- Joins a free-swivelling front wheel to the chassis of a robotic mower. The same piece serves left and right.
- Datum: the swivel axis, at ground level.
- Swivel: two 10 × 22 × 6 mm ball bearings on that axis, at heights of 128 to 134 and 189 to 195 mm.
- Wheel: 100 mm across and 52 mm wide, its middle 22 mm behind the swivel axis. Two bearings of the same size lie 14 to 20 mm either side of its middle.
- Push-on clips for a plain 10 mm shaft, 1.5 mm high: one above the upper swivel bearing keeps the rod in when the mower is lifted, and one at the axle's free end keeps the wheel on.
- Below 128 mm, everything must turn within 80 mm of the swivel axis.
- Loads: 160 N upward, the whole mower on one wheel, together with 100 N rearward at the axle from a kerb.
- Wet grass, soil and fertiliser.
- Quantity: 20,000 a year.

All four bearings have a 10 mm bore, so one 10 mm bar can be swivel pin, arm and axle with no joint. Ground stainless 304 fits the bearings as bought and resists fertiliser. Three right-angle bends of 15 mm radius take it round one side of the wheel. The arm passes 7 mm clear of the tread, and the upright leg 11 mm clear of the wheel's flank.

One E-clip under the lower swivel bearing carries the weight; another locates the wheel. Their grooves are 9 mm across and are cut after bending with an orbiting keyseat cutter, because the bent rod can't spin in a lathe.

The swivel groove is the weakest section. Its moment is 160 × 22 + 100 × 77 = 11,200 N·mm, and 11,200 / 71.6 = 157 MPa. Annealed 304 yields at about 205 MPa. Both ends are chamfered by 0.5 mm to enter the bearings.

CAD program (FreeCAD, mm):

```python
"""Caster rod."""

import FreeCAD as App
import Part
from FreeCAD import Vector
import math

CASTER_D = 100
TRAIL = 22
ROD_D, ROD_BEND_R, ROD_REACH, ROD_KNEE_Z, ROD_END = 10, 15, 42, 108, 23
SWIVEL_BEARING_Z, CASTER_BEARING_X = 128, 14
ROD_CLIP, ROD_GROOVE_W = (9, 18.5, 1.1), 1.15  # DIN 6799: groove, outside and thickness
JOINT_Z = 195


def tube(d, bore, length, at, axis):
    return Part.makeCylinder(d / 2, length, at, axis).cut(Part.makeCylinder(bore / 2, length, at, axis))


def rod_corners():
    """The caster rod from its top to the end of its axle, with the swivel on z."""
    return [Vector(0, 0, JOINT_Z + 4), Vector(0, 0, ROD_KNEE_Z), Vector(-ROD_REACH, 0, ROD_KNEE_Z), Vector(-ROD_REACH, TRAIL, CASTER_D / 2),
            Vector(ROD_END, TRAIL, CASTER_D / 2)]


def rod_grooves():
    """Where the two E-clips stand: under the swivel's lower bearing, and inside the wheel's inner one. Each direction looks toward its bearing."""
    thick = ROD_CLIP[2]
    return [(Vector(0, 0, SWIVEL_BEARING_Z - thick), Vector(0, 0, 1)),
            (Vector(-CASTER_BEARING_X - 6 - thick, TRAIL, CASTER_D / 2), Vector(1, 0, 0))]


def make_caster_rod():
    corners = rod_corners()
    path = []
    at = corners[0]
    for before, here, after in zip(corners, corners[1:], corners[2:]):
        come, go = (here - before).normalize(), (after - here).normalize()
        start, end = here - come * ROD_BEND_R, here + go * ROD_BEND_R
        middle = here + (go - come) * (ROD_BEND_R * (1 - math.sqrt(0.5)))  # every bend is square
        path.append(Part.LineSegment(at, start).toShape())
        path.append(Part.Arc(start, middle, end).toShape())
        at = end
    path.append(Part.LineSegment(at, corners[-1]).toShape())

    profile = Part.Wire([Part.makeCircle(ROD_D / 2, corners[0], Vector(0, 0, 1))])
    axle = Part.Wire(path).makePipeShell([profile], True, False)
    ends = [e for e in axle.Edges
            if min(e.CenterOfMass.distanceToPoint(corners[0]), e.CenterOfMass.distanceToPoint(corners[-1])) < 0.01]
    axle = axle.makeChamfer(0.5, ends)
    return axle.cut([tube(ROD_D + 1, ROD_CLIP[0], ROD_GROOVE_W, at, axis) for at, axis in rod_grooves()])


result = make_caster_rod()
Part.show(result)
```
